Plastic strap, 16 x 0.7 mm, is pushed at 3.1 m/s round a rectangular track, and at each corner it must turn from one straight into the next. The straights are 38 mm high and 22 mm deep, with a groove 17 wide and 3 deep in the face toward the load; the next straight opens with a mouth 19.4 wide and 4.2 deep. A frame profile 30 mm wide runs behind one of them. From the point where the two track faces would cross, the corner of the largest load lies 27 mm inside one face and 41 mm inside the other, and must not be touched. Eighty corners are needed a year, for a hall with glass dust in the air.

The strap is pushed, so its end must never meet an edge. I make the corner's groove 18.2 wide and 3.6 deep: 0.6 mm more on each side and in depth than the straight it comes from, and as much less than the mouth it enters.

The inner radius is 60 mm. The load's corner then lies 38 mm from the arc's centre, which leaves 22 mm clear. A radius of 120 would touch the load.

At 80 a year I mill the piece from 6061 plate. It is held on a carrier of its own material that is faced off afterwards, and a disc cutter reaches in to cut the groove.

The block is 82 mm square, which is the radius plus the track's 22 mm, so its back is flush with the straights and lies on the frame profile. Two M6 threads, 12 mm deep, take screws through that profile. They stop well short of the groove, so nothing interrupts the strap's path.

The model, in CadQuery:

```python
"""Track corner. The origin is the arc's centre, at half height; the two track faces would cross at x = y = 60, and the frame profile lies against the face at x = 82."""

import math
import cadquery as cq

PITCH = {4: 0.7, 5: 0.8, 6: 1, 8: 1.25, 10: 1.5, 12: 1.75, 14: 2, 16: 2, 20: 2.5}
CORNER_R = 60  # clears the corners of a 1422 x 1118 load by 22
TRACK_D, TRACK_HIGH, GROOVE_W, GROOVE_D = 22, 38, 17, 3  # for strap to 16 mm
GROOVE_STEP = 0.6
CORNER_SCREWS = (40, 68)


def tap_drill(m, depth):
    """Diameter and full depth of the hole that is drilled for a blind thread."""
    pitch = PITCH[m]
    return round(m - pitch + 0.01, 1), depth + 3 * pitch


def drill_point(d):
    return d / 2 / math.tan(math.radians(59))


def tapped(body, m, points, depth):
    """Blind threads along -X, each over its tap drill's hole and point."""
    core, deep = tap_drill(m, depth)
    profile = [
        (0, 0),
        (0, m / 2),
        (-depth, m / 2),
        (-depth, core / 2),
        (-deep, core / 2),
        (-deep - drill_point(core), 0),
    ]
    for p in points:
        thread = cq.Workplane("XY", origin=p).polyline(profile).close().revolve(360, (0, 0), (1, 0))
        body = body.cut(thread)
    return body


size = CORNER_R + TRACK_D
corner = (
    cq.Workplane("XY")
    .box(size, size, TRACK_HIGH, centered=(False, False, True))
    .cut(cq.Workplane("XY").circle(CORNER_R).extrude(TRACK_HIGH / 2, both=True))
    .cut(
        cq.Workplane("XY")
        .circle(CORNER_R + GROOVE_D + GROOVE_STEP)
        .extrude(GROOVE_W / 2 + GROOVE_STEP, both=True)
    )
)
corner = tapped(corner, 6, [(size, y, 0) for y in CORNER_SCREWS], 12)

result = corner
```
